Screws that cross a thin tube crush it when tightened. This piece fills the end of a handle's leg so that they clamp something solid. Datum: the tube's end face, on its axis; up is into the tube, mm.

- Tube: aluminium, 22 outside, 18 bore. One side lies flat against a bracket, so nothing may stand out beyond the tube's outside.
- Two M6 screws pass right through tube and plug, at 10 and 50 above the end.
- It must stay in place when the screws are out, at a depth and an angle that let them pass again.
- 31 is free below the tube's end.
- Outdoors, with lifting jerks of 363 N on each two-legged handle.
- Four per robot, 1,600 a year.

I bond it in, so that it stays when the screws are out. Glue needs a gap, and the screws need solid metal beyond both holes. So the plug is 17.8 mm in the 18 mm bore, 0.1 mm a side for the adhesive, and 60 mm long, which is 10 mm past the upper screw. A small cone at the tip helps it enter without scraping the glue off.

Depth is held by a head 20 mm across and 8 long that stops on the tube's end. It is wider than the bore but narrower than the tube, so it stays clear of the bracket. Angle is held by a 4 mm cross-hole in the head: a pin through it lines up the two 6.6 mm screw holes while the glue cures.

It is turned from 6061-T6 bar, parted off, and drilled in a jig that puts all three holes in one plane. Aluminium inside aluminium also avoids a corroding pair.

The model, in OpenSCAD:

```openscad
// Handle plug.

$fn = 96;

HANDLE_FOOT_Z = 250;
HANDLE_BOLT_Z = [260, 300];
PLUG_D = 17.8;          // bonded into the legs, so that the screws clamp solid metal
PLUG_L = 60;
PLUG_HEAD = [20, 8];
CLEAR = 6.6;            // M6, ISO 273, medium

// Revolves a closed profile of [diameter, z] about z.
module spin(profile) {
    rotate_extrude()
        polygon([for (p = profile) [p[0] / 2, p[1]]]);
}

// A hole along y, right through the plug.
module bore(d, z) {
    translate([0, -PLUG_D, z])
        rotate([-90, 0, 0])
            cylinder(d = d, h = 2 * PLUG_D);
}

PLUG_PROFILE = [
    [0, -PLUG_HEAD[1]],
    [PLUG_HEAD[0], -PLUG_HEAD[1]],
    [PLUG_HEAD[0], 0],
    [PLUG_D, 0],
    [PLUG_D, PLUG_L - 1.5],
    [PLUG_D - 2, PLUG_L],
    [0, PLUG_L]
];

difference() {
    spin(PLUG_PROFILE);
    for (z = HANDLE_BOLT_Z)
        bore(CLEAR, z - HANDLE_FOOT_Z);
    bore(4, -PLUG_HEAD[1] / 2);
}
```
